This is the left wall of a freeze dryer cabinet 600 mm deep, between a plinth and a lid whose underside is 1,059 mm higher; 150 are needed a year, for indoor use. Measured back from the cabinet's front and up from the plinth, 4.2 mm tapping screws join it to overlapping covers at 19 back (35, 195, 1,000 up), 581 back (35, 355, 680, 1,000 up) and 90 and 510 back (1,045 up), to a deck at 190 and 330 back (900 up), and to the plinth at 90, 300 and 510 back, 13 mm inside the wall's outer face. M5 screws hold the door post at 19 back (368, 598, 828 up), where the open door pulls with 120 N; a condenser draws air through a frame 248 mm square inside, centred 237 back and 155 up, under a grille with M4 screws 291 × 226 mm apart, and a drain passes in a grommet for a 30 mm hole at 464 back, 240 up. The cabinet holds 230 V wiring, so an M5 earth stud is welded to the wall's inner face at 440 back, 945 up.

The wall mostly closes space and locates its neighbours, so it is 1 mm steel sheet, laser-cut, folded once and powder-coated. The earth stud is welded on before the coat and masked, because powder under the earth tag would insulate the wall. The door's 120 N on one M5 screw gives 120 / (5 × 1) = 24 MPa of bearing pressure, which thin sheet carries.

The sheet is 592 mm wide, 4 mm short of the cabinet's front and rear faces, and ends 3 mm under the lid, so the covers close over it without touching its edges. A foot 22 mm deep and 490 mm long is folded inwards at the bottom and takes the three plinth screws.

The air opening is 246 mm square with 5 mm corners, just inside the frame, so the frame seals against flat sheet all round. The cover screws cut their thread in 3.1 mm holes. Deck and plinth screws pass through 4.5 mm holes and the post screws through 5.5 mm. The grille's four 5.4 mm holes take pressed-in nuts, because a grille that comes off for cleaning would wear out threads in 1 mm sheet.

The model, in CadQuery:

```python
"""Left side.

Seen from outside: x = 0 is the middle of the cabinet's depth and x runs towards its front,
y = 0 is the plinth's top, and z = 0 is the wall's outer face.
Heights among the constants count from the ground, 45 mm below the plinth's top.
"""

import math

import cadquery as cq

BOTH = (-1, 1)
WIDTH, HEIGHT = 720, 1100
DEPTH = 600
FOOT_H = 5
PLINTH_H = 40
FRONT_T = 1.5
SKIN_T = 1
FLANGE = 30
FLOOR, TOP = FOOT_H + PLINTH_H, FOOT_H + HEIGHT
NEST = 0.3  # room for the powder where panels lap
SIDE_X, SIDE_GAP, SIDE_FOOT = WIDTH / 2 - FRONT_T - NEST, 4, 22  # the sides lie inside front, rear and lid
SEAM_Y = 19  # screws from the front and rear faces
VENT_Z = 200
DECK_Y = 260
DECK_Z = 960
PILOT = 3.1
CLEAR_4 = 4.5
CLEAR_5 = 5.5
AXIS_Z = 643
FALL = math.radians(1)  # the chamber leans back by so many degrees, so that meltwater runs to the drain
BORE_R = 250
WALL = 2
MOUTH_Y = -12
SHELL_R = BORE_R + WALL
SOCKET_D = 24
DRAIN_Y = 470
DRAIN_DROP = 85
DRAIN_FALL = math.radians(2)
UNIT_Y = 237
HINGE_Z = 230

hand = -1


def at(y, z):
    """A place in the cabinet, by depth and height, on the sheet."""
    return hand * (y - DEPTH / 2), z - FLOOR


# the drain leaves the leaning chamber, drops, and runs to the side with a fall
along, below = DRAIN_Y - MOUTH_Y, SHELL_R + DRAIN_DROP
GROMMET = at(
    MOUTH_Y + along * math.cos(FALL) - below * math.sin(FALL),
    AXIS_Z - along * math.sin(FALL) - below * math.cos(FALL) - SIDE_X * math.sin(DRAIN_FALL),
)

(y, z), (w, h), lap = (UNIT_Y, VENT_Z), (246, 246), 30
SIDE_SCREWS = [(hand * (y - DEPTH / 2), -13) for y in (90, DEPTH / 2, DEPTH - 90)]
FRONT_SCREWS = [at(SEAM_Y, z) for z in (80, 240, 1045)]
POST_SCREWS = [at(SEAM_Y, AXIS_Z + z) for z in (-HINGE_Z, 0, HINGE_Z)]
REAR_SCREWS = [at(DEPTH - SEAM_Y, z) for z in (80, 400, 725, 1045)]
LID_SCREWS = [at(y, TOP - 15) for y in (90, DEPTH - 90)]
DECK_SCREWS = [at(DECK_Y + y, DECK_Z - 15) for y in (-70, 70)]
HATCH_SCREWS = [at(y + i * (w + 2 * lap - 15) / 2, z + j * (h - 20) / 2) for i in BOTH for j in BOTH]

# A square bend and its leg
r = SKIN_T
R = r + SKIN_T
k = math.sqrt(0.5)
foot = (
    cq.Workplane("YZ")
    .moveTo(R, 0)
    .threePointArc((R - R * k, -R + R * k), (0, -R))
    .lineTo(0, -SIDE_FOOT)
    .lineTo(SKIN_T, -SIDE_FOOT)
    .lineTo(SKIN_T, -R)
    .threePointArc((R - r * k, -R + r * k), (R, -SKIN_T))
    .close()
    .extrude((DEPTH - 2 * FLANGE - 50) / 2, both=True)
)

opening = (
    cq.Workplane("XY")
    .center(*at(y, z))
    .rect(w, h)
    .extrude(-SKIN_T)
    .edges("|Z")
    .fillet(5)
)

# Holes for fasteners in the leg
foot_holes = cq.Workplane("XZ").pushPoints(SIDE_SCREWS).circle(CLEAR_4 / 2).extrude(-SKIN_T)

part = (
    cq.Workplane("XY")
    .moveTo(0, 2 * SKIN_T)
    .rect(DEPTH - 2 * SIDE_GAP, TOP - FLOOR - SIDE_GAP - 2 * SKIN_T, centered=(True, False))
    .extrude(-SKIN_T)
    .union(foot)
    .cut(opening)
    .cut(foot_holes)
)

# Holes in the sheet
for spots, d in (
    (HATCH_SCREWS, 5.4),
    ([GROMMET], SOCKET_D + 6),
    (FRONT_SCREWS + REAR_SCREWS + LID_SCREWS, PILOT),
    (DECK_SCREWS, CLEAR_4),
    (POST_SCREWS, CLEAR_5),
):
    part = part.pushPoints(spots).hole(d, 2 * SKIN_T)

result = part
```
